- Body of a powered robot joint; carries the upper arm on its side.
- Datum: where the joint's axis crosses the arm's; heights run along the joint's axis, plus toward the cover.
- Reducer: 110 mm across, below −17 mm with its seal plate, twelve M4 on a 102 mm circle.
- Stator: 80 mm across, −10.5 to +9.5 mm.
- Rear bearing: 44 mm outside, +16 to +21 mm.
- Brake: 4 mm pin at radius 46 mm, 90° from the port; solenoid seat +29.3 mm.
- Circuit board with encoder readers: underside at +38.7 mm, four M3 on a 94 mm circle at 45°.
- Cover: meets the housing on a plane through +38 mm, tilted 22.5°.
- Neighbouring link at the reducer's end: shoulder at −66.35 mm; slide ring and rubber band take the 9.2 mm between it and the housing.
- Cable clip: one M2.5 on the motor's sleeve, facing the port, 46 mm from the joint's axis, 6 mm beside the arm's, at +14 mm.
- Upper arm: face 67 mm from the joint's axis, pilot 95.9 mm across and 4 mm long, twelve M4 on a 103 mm circle, 3 mm dowel at 105°.
- Peak torque 150 N m; splashes and dust.
- 6,000 a year.

One body has to line up reducer, stator and bearing, and also offer posts, ribs and a side port. At 6,000 a year that is a die casting in A380, with 0.5 mm of stock where seats are machined.

The bores step down from the reducer's end: 110.04, 80.05 and 44.02 mm. They can be cut from one side, which keeps them on one axis. A 7 mm web behind the reducer takes its twelve screws.

The barrel is 116 mm outside, which leaves 3 mm round the reducer. The motor's sleeve tapers by 1° to leave the die, and ribs tie the board's posts to it.

On the port, ribs behind the face give metal for twelve M4 threads, 8.2 mm deep. At 150 N m the worst screw takes 4 × 150 / (12 × 0.103) = 485 N. The post tops are faced, because they set the encoders' gaps.

The model, in FreeCAD:

```python
"""Arm housing."""

import math
import FreeCAD as App
import Part
from FreeCAD import Vector

PITCH = {2: 0.4, 2.5: 0.45, 3: 0.5, 4: 0.7, 5: 0.8, 6: 1, 8: 1.25}
SLIP = 0.04
PRESS = 0.02
BOND = 0.05
STOCK, DRAFT = 0.5, 1.5  # die castings
POST_D = 6  # posts for board and cap
LEAD_ANGLE, LEAD_HOLE, LEAD_DEPTH = -90, 10, 6
STAR = 1.5
PIN_D = 4
PIN_LEN = 9
PIN_HEAD_T = 2.3
SPRING_FITTED = 7
SOLENOID_EARS = 9.5
KEY_D = 3
KEY_LEN = 6
ARM_THREAD, POST_THREAD, EAR_THREAD = 8.2, 7.5, 6  # depths of tapped holes
CLIP_REACH = 6
CLIP_THREAD = 5
CLIP_BOSS = 9


class Joint:
    """Origin: where the port's axis (+x) crosses the joint's. The output looks to -z, the cap to +z. Heights follow from the stack."""

    def __init_subclass__(s):
        s.skirt = s.gap - s.low
        s.floor = s.web_z + s.web
        s.gear_thread = s.web + 3
        s.stack_z = s.web_z + s.coil + 1.5
        s.roof = s.stack_z + s.stack + s.coil + 1.5
        s.deck = s.roof + 3.5
        s.boss_z = s.roof + s.rear[2] + 1.3
        s.clip_z = s.boss_z + 0.5
        s.star_z = s.clip_z + s.clip + s.washer
        s.wave_z = s.star_z + STAR + s.washer
        s.clip2_z = s.wave_z + s.wave
        s.shaft_top = s.clip2_z + s.clip + 3
        s.pin_z = s.star_z - 0.5 - PIN_HEAD_T
        s.solenoid_z = s.star_z + 3.5
        s.board_z = s.shaft_top + 4
        s.tie_x, s.tie_z = s.sleeve + 2.5, s.deck - 5.5


class Large(Joint):
    """Base, shoulder and elbow."""
    r, neck, inside = 58, 57, 54.5  # radii of the barrel, the port and the room under the cap
    low, gap = 66.35, 9.2  # to the neighbour's shoulder; the seam
    rim, slant = 38, 22.5  # plane on which the cap sits
    top = 69  # cap
    m = 4
    gear_d, gear_pcd, gear_n = 110, 102, 12  # strain wave reducer of size 25
    race_z = -43
    web_z, web = -17, 7  # the wall that the reducer is screwed to
    motor_d, stack, coil, sleeve = 80, 20, 5, 43.5
    rear = (35, 44, 5)  # bearing 6707
    clip, washer, wave = 1.5, 1.5, 1.4  # brake stack
    pin_r, brake_angle = 46, 90
    post_r, posts = 47, (45, 135, -135, -45)  # the cap's screws


class Flanged(Large):
    """Shoulder and elbow housings: the port is faced and tapped for the upper arm."""
    port, port_floor = 67, 21


ARM_PCD = 103
ARM_N = 12
ARM_PILOT, ARM_PILOT_LEN, ARM_PIN_ANGLE, ARM_PIN_OUT = 96, 4, 105, 2.5
DOWN = Vector(0, 0, -1)
ALONG_X = Vector(1, 0, 0)
INTO_PORT = Vector(-1, 0, 0)


def sin(angle):
    return math.sin(math.radians(angle))


def cos(angle):
    return math.cos(math.radians(angle))


def tan(angle):
    return math.tan(math.radians(angle))


def around(r, angle, z=0):
    return Vector(r * cos(angle), r * sin(angle), z)


def spaced(n, between=False):
    """n angles all round; between: half a step on."""
    return [360 / n * (k + between / 2) for k in range(n)]


def drill(piece, places, d, depth, along=DOWN):
    """The piece with a hole from each place."""
    for place in places:
        piece = piece.cut(Part.makeCylinder(d / 2, depth, place, along))
    return piece


def tapped_hole(m, depth):
    """Along +z: the thread, and the tap drill's run-out and point."""
    r, end = (m - PITCH[m]) / 2, depth + 3 * PITCH[m]
    thread = Part.makeCylinder(m / 2, depth)
    run_out = Part.makeCylinder(r, end - depth, Vector(0, 0, depth))
    point = Part.makeCone(r, 0, r * tan(31), Vector(0, 0, end))
    return thread.multiFuse([run_out, point])


def closed_curve(points):
    curve = Part.BSplineCurve()
    curve.interpolate(Points=points, PeriodicFlag=True, Parameters=list(range(len(points) + 1)))
    return Part.Wire([curve.toShape()])


def port_place(s):
    return App.Placement(Vector(s.port, 0, 0), App.Rotation(Vector(0, 1, 0), 90))


def flared_port(s):
    """The port's neck, which flares out until it runs into the barrel."""
    turns = range(-70, 290, 10)

    def point(turn, t):
        c, n = cos(turn), sin(turn)
        flare = min(s.neck + 0.1 + n * n * (2.2 + 0.8 * s.r * (c * n) ** 2), (s.r - 0.35) / max(abs(c), 0.01))
        root = Vector(math.sqrt((s.r - 0.3) ** 2 - (flare * c) ** 2), flare * c, flare * n)
        crease = Vector(math.sqrt(s.r**2 - (s.neck * c) ** 2), s.neck * c, s.neck * n)
        return root * (1 - t) ** 2 + crease * (2 * t * (1 - t)) + Vector(s.port, s.neck * c, s.neck * n) * (t * t)

    hoops = [closed_curve([point(turn, k / 5) for turn in turns]) for k in range(6)]
    heart = closed_curve([Vector(0, 9 * cos(turn), 9 * sin(turn)) for turn in turns])
    faces = [Part.Face(heart)]
    faces += Part.makeLoft([heart, hoops[0]], False, True).Faces
    faces += Part.makeLoft(hoops, False, False, False, 8).Faces
    faces += [Part.Face(hoops[-1])]
    skin = Part.makeCompound(faces)
    skin.sewShape()
    return Part.makeSolid(skin.Shells[0])


def housing_skin(s):
    """The outside, from the skirt to the rim."""
    barrel = Part.makeCylinder(s.r, 4 * s.r, Vector(0, 0, -2 * s.r)).rotated(Vector(0, 0, 0), Vector(0, 0, 1), 170)
    w = 2 * s.r
    side = Part.makePolygon([
        Vector(-w, -w, s.skirt),
        Vector(w, -w, s.skirt),
        Vector(w, -w, s.rim + w * tan(s.slant)),
        Vector(-w, -w, s.rim - w * tan(s.slant)),
        Vector(-w, -w, s.skirt),
    ])
    return barrel.fuse(flared_port(s)).common(Part.Face(side).extrude(Vector(0, 2 * w, 0)))


def lead_window(s):
    return around(s.sleeve - 3, LEAD_ANGLE, s.deck)


def solenoid_ears(s, z):
    turn = App.Rotation(Vector(0, 0, 1), s.brake_angle)
    return [turn.multVec(Vector(s.pin_r, y, z)) for y in (SOLENOID_EARS, -SOLENOID_EARS)]


def clip_seat(s):
    """On a boss of the motor's sleeve, facing the port; the clip's loop lies on y = 0."""
    return Vector(s.tie_x, -CLIP_REACH, s.tie_z)


def sleeve_rib(length, width, high):
    """From the origin towards -x, with a draft of 1 degree."""
    wires = []
    for z in (0, high):
        inset = z * tan(1)
        x1, x2, y = -length + inset, -inset, width / 2 - inset
        wires.append(Part.makePolygon([Vector(x1, -y, z), Vector(x2, -y, z), Vector(x2, y, z), Vector(x1, y, z), Vector(x1, -y, z)]))
    return Part.makeLoft(wires, True, True)


def motor_sleeve(s):
    """What stands on the web under the cap, as cast: the motor's sleeve, the bearing's boss, and posts for board, brake and cable clip"""
    posts = [(Vector(0, 0, 0), 2 * s.sleeve, s.deck), (Vector(0, 0, 0), s.rear[1] + 7, s.boss_z), (around(s.pin_r, s.brake_angle), 2 * PIN_D, s.pin_z - 0.3)]
    posts += [(around(s.post_r, a), POST_D, s.board_z + STOCK) for a in s.posts] + [(Vector(s.sleeve - 1, -CLIP_REACH, 0), CLIP_BOSS, s.deck - 0.5)]
    posts += [(at, 5, s.solenoid_z) for at in solenoid_ears(s, 0)]
    pieces = []
    for at, d, top in posts:
        high = top - s.floor + 1
        pieces.append(Part.makeCone(d / 2 + high * tan(1), d / 2, high, Vector(at.x, at.y, s.floor - 1)))
    # ribs tie the posts to the sleeve
    for at, d, _ in posts[2:]:
        rib = sleeve_rib(math.hypot(at.x, at.y) - s.sleeve + 2, d + 0.4, s.deck - s.floor)
        angle = math.degrees(math.atan2(at.y, at.x))
        rib.Placement = App.Placement(Vector(at.x, at.y, s.floor - 1), App.Rotation(Vector(0, 0, 1), angle))
        pieces.append(rib)
    return pieces[0].multiFuse(pieces[1:]).removeSplitter()


def cap_well(s):
    """The room from the web up through the rim."""
    well = Part.makeCone(s.inside + 0.3, s.inside - 0.9, s.top - s.floor, Vector(0, 0, s.top), DOWN)
    return well.makeFillet(1, [e for e in well.Edges if e.BoundBox.ZMax < s.floor + 0.1])


def slot(r, z):
    """Round a screw of the upper arm, long in the radial direction."""
    x1, x2 = ARM_PCD / 2 - 1.5, ARM_PCD / 2 + 1.5
    return Part.Wire([
        Part.LineSegment(Vector(x1, -r, z), Vector(x2, -r, z)).toShape(),
        Part.Arc(Vector(x2, -r, z), Vector(x2 + r, 0, z), Vector(x2, r, z)).toShape(),
        Part.LineSegment(Vector(x2, r, z), Vector(x1, r, z)).toShape(),
        Part.Arc(Vector(x1, r, z), Vector(x1 - r, 0, z), Vector(x1, -r, z)).toShape(),
    ])


def port_core(s):
    """The port's room; it opens into the well above the web, which is the wires' way."""
    r, deep = s.neck - 4.5, s.port - s.port_floor
    core = Part.makeCone(r + 25 * tan(DRAFT), r - deep * tan(DRAFT), deep + 25, Vector(s.port + 25, 0, 0), INTO_PORT)
    # ribs for the upper arm's screws, pilot and pin
    thin = 4.3 - (deep + 25) * tan(0.65)
    rib = Part.makeLoft([slot(4.3, -deep), slot(thin, 25)], True, True)
    ribs = [rib.rotated(Vector(0, 0, 0), Vector(0, 0, 1), a) for a in spaced(ARM_N)]
    ribs.append(Part.makeCone(4.3, thin, deep + 25, around(ARM_PCD / 2, ARM_PIN_ANGLE, -deep)))
    core = core.cut([rib.transformed(port_place(s).toMatrix()) for rib in ribs])
    core = core.cut(Part.makeCylinder(s.r, s.r, Vector(0, 0, s.floor), DOWN))
    return core.cut(cap_well(s))


def housing_bores(s):
    """Diameter and end of each bore, from the skirt inward: relief, reducer, stator, windings, bearing, shaft."""
    return [(s.gear_d + 1, s.race_z - 1), (s.gear_d + SLIP, s.web_z), (s.motor_d + BOND, s.stack_z + s.stack), (s.motor_d - 2, s.roof),
            (s.rear[1] + 0.02, s.roof + s.rear[2]), (s.rear[1] - 2, s.boss_z + 0.3)]


s = Flanged

piece = housing_skin(s).cut(cap_well(s)).cut(port_core(s))
piece = piece.fuse(motor_sleeve(s)).removeSplitter()
for d, end in housing_bores(s):
    piece = drill(piece, [Vector(0, 0, end)], d, end - s.skirt)
piece = piece.cut(Part.makeCone(s.gear_d / 2 + 0.5, s.gear_d / 2 - 0.5, 1, Vector(0, 0, s.race_z - 1)))  # lead-in for the reducer
piece = piece.cut(Part.makeCone(s.motor_d / 2 + 0.5, s.motor_d / 2 - 0.5, 1, Vector(0, 0, s.web_z)))  # lead-in for the stator
for a in spaced(s.gear_n, True):
    piece = piece.cut(tapped_hole(s.m, s.gear_thread).translated(around(s.gear_pcd / 2, a, s.web_z)))
piece = drill(piece, [around(s.post_r, a, s.board_z + 1) for a in s.posts], POST_D + 1, 1)  # faced: they set the encoders' gaps
piece = drill(piece, [around(s.post_r, a, s.board_z) for a in s.posts], 3, POST_THREAD)
piece = drill(piece, solenoid_ears(s, s.solenoid_z), 2.5, EAR_THREAD)
piece = drill(piece, [around(s.pin_r, s.brake_angle, s.pin_z)], PIN_D - 0.2, PIN_LEN + SPRING_FITTED)
piece = drill(piece, [around(s.pin_r, s.brake_angle, s.pin_z)], PIN_D, PIN_LEN + 1)
piece = drill(piece, [lead_window(s)], LEAD_HOLE, LEAD_DEPTH)
piece = drill(piece, [clip_seat(s)], 20, 2, ALONG_X)
piece = drill(piece, [clip_seat(s)], 2.5, CLIP_THREAD, INTO_PORT)

face = port_place(s)
piece = drill(piece, [face.Base], ARM_PILOT, ARM_PILOT_LEN + 0.5, INTO_PORT)
piece = piece.cut(Part.makeCone(ARM_PILOT / 2 + 0.5, ARM_PILOT / 2 - 0.5, 1, face.Base, INTO_PORT))  # lead-in for the upper arm
piece = drill(piece, [face.multVec(around(ARM_PCD / 2, ARM_PIN_ANGLE))], KEY_D - PRESS, KEY_LEN - ARM_PIN_OUT + 0.3, INTO_PORT)
piece = drill(piece, [face.multVec(around(ARM_PCD / 2, a)) for a in spaced(ARM_N)], 4, ARM_THREAD, INTO_PORT)

result = piece.removeSplitter()
Part.show(result)
```
